Clean water must reach the back of each rotating brush on a floor robot, through the plate that carries the brush motors.

- The plate is 3 mm stainless steel, with an 8.2 mm hole at the outlet's place.
- A plastic tube of 8 mm bore and 12 mm outside arrives from above. A worm-drive clip 9 mm wide holds it.
- The brush's back is 18 mm below the plate's underside. Water has to fall into a ring-shaped trough 18 mm wide, centred under the hole. Keep at least 10 mm above the brush.
- Flow about 1 L/min, at up to 1 bar.
- The plate moves up and down, so the tube tugs lightly at the joint.
- Neutral detergent; 400 a year.

The outlet is a hose tail, a flange and a short spout on one axis, so it is turned in one piece. Stainless steel matches the plate, and the flange can be welded to it. That leaves no thread or seal for a tugging tube to loosen.

The flange is 16 mm across and 5 mm thick. Under it an 8 mm spout fits the 8.2 mm hole and is 8 mm long, so it stands 5 mm below the plate. Water drips from its end instead of creeping along the underside. The end stays 13 mm above the brush.

The tail is 8 mm across and 28 mm long, with room for the clip behind a barb of 8.8 mm. The bore is 4 mm: at 1 L/min the water leaves at 1.3 m/s, slowly enough to fall into the trough.

CAD program (CadQuery, mm):

```python
"""Nozzle."""

import cadquery as cq

LEAD = 0.5  # lead-in chamfers
FEED_HOSE = (8, 12)
SPIGOT_L = 28
SPIGOT_FLANGE = 5


def spigot_profile(tail, flange, pilot, pilot_l):
    """A hose tail with a barb on a flange, whose back lies at z = 0: the tail's side, and the pilot's."""
    top, r = SPIGOT_FLANGE + SPIGOT_L, tail / 2
    return ([(r - 0.6, top), (r + 0.4, top - 4), (r + 0.4, top - 5), (r, top - 7), (r, SPIGOT_FLANGE), (flange / 2, SPIGOT_FLANGE), (flange / 2, 0)],
            [(pilot / 2 - LEAD, -pilot_l), (pilot / 2, LEAD - pilot_l), (pilot / 2, 0), (flange / 2, 0)])


bore = 4
tail, pilot = spigot_profile(FEED_HOSE[0], 16, 8, 8)

result = (
    cq.Workplane("XZ")
    .polyline([(bore / 2, tail[0][1]), *tail, *pilot[-2::-1], (bore / 2, pilot[0][1])])
    .close()
    .revolve(360, (0, 0, 0), (0, 1, 0))
)
```
